The spine is the backbone of one tine of a scrap grab: it swings 68° about a 55 mm pin, is driven by a cylinder and carries a curved shell, a digging tip and two side plates, which are welded between its flanks and the shell's outer face and leave a hollow behind each. With the tine open, from the pivot's axis (outwards, upwards): the 40 mm cylinder pin is at (126, 268) with a 40 mm wide eye of 42 mm radius and a locking screw, M10, at (171, 252), the stop's face is at 2 mm out and 95 to 115 mm up, the shell's outer face has radius 350 mm about (462, −247), the tip's joint is at −395 and its point at (779, −535). The hub runs between cheeks 174 mm apart with two 1.5 mm washers, on two bushes 65 mm outside and 60 mm long with 5 mm seals; the cylinder pushes 176 kN, the point takes 55 kN square to its arm, scrap batters everything, and 400 are needed a year.

The spine is a curved beam loaded at its far end, with a fork and a hub that are both wider than the beam. Cast steel blends these without relying on weld seams at the most stressed places, and 400 a year justify a pattern. It is parted on the middle plane with 1.2° of draft.

The beam is 90 mm wide and solid. Where the back meets the fork's saddle it is 127 mm deep: 55 kN × 709 mm over 90 × 127²/6 mm³ gives about 160 MPa. Towards the tip it thins to 50 mm.

The fork is 110 mm wide with a milled 46 mm slot, leaving 32 mm cheeks: 88,000/(40 × 32) = 69 MPa under the pin. The hub is 170 mm long, which leaves 1 mm of float between the washers. The outer edges of the back are rounded to 8 mm.

CAD program (FreeCAD, mm):

```python
"""Spine."""

import FreeCAD as App
import Part
from FreeCAD import Vector
from math import acos, asin, atan2, cos, degrees, dist, radians, sin, sqrt, tan


def polar(radius, angle, centre=(0, 0)):
    return (centre[0] + radius * cos(radians(angle)), centre[1] + radius * sin(radians(angle)))


def bearing_of(start, end):
    return degrees(atan2(end[1] - start[1], end[0] - start[0]))


UP, DOWN = (0, 0, 1), (0, 0, -1)
M10 = (10, 1.5)
M10_FINE = (10, 1)
PIVOT = (250, 535)
LEVER = (126, 268)  # rod pin, from the pivot
PIVOT_D, PIN_D = 55, 40
EDGE = 1
PIVOT_BUSH = (PIVOT_D, 65, 60)
FLAG_REACH = 48
FLAG_ANGLE = -20
NIPPLE_SEAT = (20, 7)  # recess for a grease nipple M10 x 1, DIN 71412
STOP_REACH = 252
SHELL_CENTRE = (462, -247)
SHELL_R = 350
SHELL_FROM, SHELL_TO = 120, -5
JOINT_Y = -395  # where spine and shell end on the tip
BACK_CENTRE, BACK_R, SADDLE_R = (441, -219), 446, 300
ROOT_R, HUB_D, HUB_L = 65, 120, 170
FORK_R, FORK_W, SLOT_W = 38, 110, 46
NOSE_Y, THROAT, FORK_FOOT = (88, 118), (73, 183), 215
SLOT_FLOOR, SLOT_EDGE = ((60, 186), (250, 200), (292, 224)), 3
SPINE_W, SPINE_EDGE, DRAFT = 90, 8, 1.2
FLARE_ANGLE = 47
FLARE = ((-80, 56), (180, 68), (232, FORK_W / 2), (345, FORK_W / 2), (430, SPINE_W / 2), (470, SPINE_W / 2))  # way along that angle, half width
FLARE_BLEND = 100
FLAG_SCREW = polar(FLAG_REACH, FLAG_ANGLE, LEVER)


def outline(points, z=0):
    """A face through the points. One with a third number is reached by an arc of that radius, which turns left if it is positive."""
    edges = []
    for a, b in zip(points, [*points[1:], points[0]]):
        start, end = Vector(a[0], a[1], z), Vector(b[0], b[1], z)
        if len(b) == 2:
            edges.append(Part.LineSegment(start, end).toShape())
            continue
        chord = end - start
        rise = abs(b[2]) - sqrt(max(b[2] ** 2 - chord.Length ** 2 / 4, 0))
        right = Vector(chord.y, -chord.x, 0).normalize() * (1 if b[2] > 0 else -1)
        edges.append(Part.Arc(start, (start + end) * 0.5 + right * rise, end).toShape())
    return Part.Face(Part.Wire(edges))


def drafted(points, height, angle):
    """A solid on the outline through the points, with walls that lean inward by the angle. Walls meet in a cone at inward corners."""
    inset = height * tan(radians(angle))
    normals = []  # of each wall, at its start and end
    for a, b in zip([points[-1], *points], points):
        half = degrees(asin(dist(a[:2], b[:2]) / 2 / b[2])) if len(b) == 3 else 0
        normals.append([Vector(*polar(1, bearing_of(a, b) + 90 + turn), 0) for turn in (-half, half)])

    low, high = [], []
    for point, (_, arriving), (leaving, _) in zip(points, normals, [*normals[1:], normals[0]]):
        corner = Vector(point[0], point[1], 0)
        if arriving.cross(leaving).z > -1e-6:
            steps = [(point[2:], (arriving + leaving) * (1 / (1 + arriving.dot(leaving))))]
        else:
            steps = [(point[2:], arriving), ((0,), leaving)]
        for radius, shift in steps:
            top = corner + shift * inset
            low.append(corner)
            high.append((top.x, top.y, *[r - inset for r in radius]))

    faces = [outline(points), outline(high, height)]
    for i, b in enumerate(high):
        a = high[i - 1]
        start, end = Vector(a[0], a[1], height), Vector(b[0], b[1], height)
        if len(b) == 2:
            faces.append(Part.Face(Part.makePolygon([low[i - 1], low[i], end, start, low[i - 1]])))
            continue
        chord = end - start
        half = asin(chord.Length / 2 / b[2])
        centre = (start + end) * 0.5 + Vector(-chord.y, chord.x, 0) * (0.5 / tan(half))
        slant = Part.LineSegment(low[i - 1], start).toShape()
        faces.append(slant.revolve(centre, Vector(0, 0, 1 if half > 0 else -1), degrees(2 * abs(half))))
    return Part.makeSolid(Part.makeShell(faces))


def drill(at, along, d, depth, thread=()):
    """The room that a hole takes, with its thread (diameter, pitch, length) and drill point. Depth is that of the full diameter."""
    wide = thread[0] if thread else d
    steps = [(0, -2), (wide, -2)]
    if thread:
        steps += [(wide, thread[2]), (d, thread[2])]
    steps += [(d, depth), (0, depth + 0.3 * d), (0, -2)]
    profile = Part.Face(Part.makePolygon([Vector(w / 2, 0, z) for w, z in steps]))
    tool = profile.revolve(Vector(0, 0, 0), Vector(0, 0, 1), 360)
    tool.Placement = App.Placement(Vector(*at), App.Rotation(Vector(0, 0, 1), Vector(*along)))
    return tool


FORK_HOLES = [drill((*FLAG_SCREW, -FORK_W / 2), UP, 8.5, 23, (*M10, 18))]
SPINE_VENTS = [drill((*polar(SHELL_R + 30, a, SHELL_CENTRE), SPINE_W / 2), DOWN, 9, SPINE_W) for a in (80, 40)]  # between the hollows behind the side plates
HUB_HOLES = [drill((0, 8 - ROOT_R, 0), (0, 1, 0), 9, 27, (*M10_FINE, 8)), drill((0, -ROOT_R, 0), (0, 1, 0), NIPPLE_SEAT[0], 6)]


def touching(centre, radius, point, side):
    """Where a straight line from the point touches the circle."""
    return polar(radius, bearing_of(centre, point) + side * degrees(acos(radius / dist(centre, point))), centre)


def spine_outline():
    """The points of the spine on its parting plane, drawn on past the end that takes the tip."""
    crest, tail = polar(SHELL_R, SHELL_FROM, SHELL_CENTRE), polar(SHELL_R, SHELL_TO, SHELL_CENTRE)
    foot = polar(BACK_R / cos(radians(2)), -26, BACK_CENTRE)  # on the tangent to the back at -24 degrees
    a, b, c = BACK_R + SADDLE_R, FORK_R + SADDLE_R, dist(BACK_CENTRE, LEVER)
    saddle = polar(a, bearing_of(BACK_CENTRE, LEVER) - degrees(acos((a * a + c * c - b * b) / (2 * a * c))), BACK_CENTRE)
    nose = STOP_REACH - PIVOT[0]
    return [
        (0, -ROOT_R, ROOT_R),
        (crest[0] - (crest[1] + ROOT_R) / tan(radians(SHELL_FROM - 90)), -ROOT_R),
        crest,
        (*tail, -SHELL_R),
        (tail[0] + (tail[1] - foot[1]) * tan(radians(SHELL_TO)), foot[1]),
        foot,
        polar(BACK_R, -24, BACK_CENTRE),
        (*polar(BACK_R, bearing_of(BACK_CENTRE, saddle), BACK_CENTRE), BACK_R),
        (*polar(FORK_R, bearing_of(LEVER, saddle), LEVER), -SADDLE_R),
        (LEVER[0] - FORK_R, LEVER[1], FORK_R),
        (LEVER[0] - FORK_R, FORK_FOOT),
        (*THROAT, -50),
        (nose, NOSE_Y[1]),
        (nose, NOSE_Y[0]),
        touching((0, 0), ROOT_R, (nose, NOSE_Y[0]), 1)]


def fork_slot(beyond):
    """The fork's slot, drawn on past the spine's edge."""
    back, low, front = SLOT_FLOOR
    top = LEVER[1] + FORK_R + beyond
    profile = outline([(back[0] - beyond, back[1]), back, low, (*front, 70), (front[0], top), (back[0] - beyond, top)], -SLOT_W / 2)
    slot = profile.extrude(Vector(0, 0, SLOT_W))
    return slot.makeChamfer(SLOT_EDGE, [e for e in slot.Edges if e.BoundBox.ZLength < 1])


def spine_blank():
    """The spine as cast, without its slot and bores."""
    flare = outline([(FLARE[0][0], 0), *FLARE, (FLARE[-1][0], 0)], -500).extrude(Vector(0, 0, 1000))
    bends = [e for e in flare.Edges if e.BoundBox.ZLength > 900
             and FLARE[0][0] + 1 < e.CenterOfMass.x < FLARE[-1][0] - 1]
    flare = flare.makeFillet(FLARE_BLEND, bends)
    flare.Placement = App.Placement(
        Vector(0, 0, 0), App.Rotation(Vector(0, 0, 1), FLARE_ANGLE) * App.Rotation(Vector(1, 0, 0), 90))
    widths = Part.makeBox(1100, 400 - JOINT_Y, SPINE_W / 2, Vector(-100, JOINT_Y, 0)).fuse(flare).removeSplitter()

    half = drafted(spine_outline(), HUB_L / 2 - 10, DRAFT).common(widths)
    back = [e for e in half.Edges if e.BoundBox.ZMin > SPINE_W / 2 - 1
            and not isinstance(e.Curve, (Part.Line, Part.LineSegment))
            and e.CenterOfMass.x > LEVER[0] - FORK_R
            and dist((e.CenterOfMass.x, e.CenterOfMass.y), SHELL_CENTRE) > SHELL_R + 20]
    half = half.makeFillet(SPINE_EDGE, back)
    half = half.fuse(Part.makeCone(HUB_D / 2 + 2, HUB_D / 2, HUB_L / 2)).removeSplitter()
    return half.fuse(half.mirror(Vector(0, 0, 0), Vector(0, 0, 1))).removeSplitter()


spine = spine_blank()
spine = spine.cut(fork_slot(10))
spine = spine.cut(Part.makeCylinder(PIVOT_BUSH[1] / 2, HUB_L + 20, Vector(0, 0, -HUB_L / 2 - 10)))
rims = [e for e in spine.Edges if isinstance(e.Curve, Part.Circle)
        and abs(e.Curve.Radius - PIVOT_BUSH[1] / 2) < 0.01
        and abs(abs(e.CenterOfMass.z) - HUB_L / 2) < 0.01]
spine = spine.makeChamfer(EDGE, rims)
spine = spine.cut(Part.makeCylinder(PIN_D / 2, HUB_L, Vector(*LEVER, -HUB_L / 2)))
for hole in FORK_HOLES + HUB_HOLES + SPINE_VENTS:
    spine = spine.cut(hole)

result = spine.removeSplitter()
Part.show(result)
```
